Each gripper needs a type label with room for its name and pressure range, readable after years of oily wiping. It goes on one broad face of the anodised aluminium body.

- Two switch grooves run up that face. Their mouths are 3 mm wide and 11.8 mm apart between centres, and switches must still slide in.
- The free strip starts at the body's rear edge, which has a 0.2 mm chamfer, and ends at a rubber cover's rim 33.5 mm further up.
- The cover is sometimes peeled off for service, without disturbing the label.
- The body may be bolted down on this face, so the label must add next to no thickness.
- 5,000 a year.

Adhesive polyester film stands up to oil and wiping, and at 0.1 mm it hardly lifts the body off a mounting face. It is cut to shape on a steel-rule die. The name and pressure range are printed by thermal transfer with a resin ribbon, since common ink would wipe off with the oil.

The strip between the groove mouths is 11.8 − 3 = 8.8 mm wide. A label of 8.4 mm leaves 0.2 a side, which is too little: a steel-rule die cuts to about ±0.25 mm, and setting by hand adds a few tenths more, so an edge can hang over a groove where a switch could catch it. So the label is 7.8 mm wide. That leaves 0.5 a side, or nearly 0.4 with the label cut at its widest, enough for setting it in a simple jig.

The length is 32 mm. Centred 16.4 mm above the rear edge, it would start 0.4 mm up, only 0.2 beyond the chamfer, and end 1.1 mm below the cover's rim. The same errors could then bring its end over the chamfer, where wiping would lift it, so the jig centres it 16.7 mm up. That leaves 0.5 to the chamfer and 0.8 to the rim. The cover can then come off without touching it. Corners of 2 mm radius leave no sharp point to lift when the body is wiped.

The model, in CadQuery:

```python
"""Label, drawn about its centre: Y runs up the body's face, and the adhesive side is z = 0."""

import cadquery as cq

LABEL_W = 7.8  # 0.5 clear of the switch groove on each side
LABEL_L = 32
LABEL_T = 0.1
LABEL_R = 2

label = (
    cq.Workplane("XY")
    .rect(LABEL_W, LABEL_L)
    .extrude(LABEL_T)
    .edges("|Z")
    .fillet(LABEL_R)
)

result = label
```
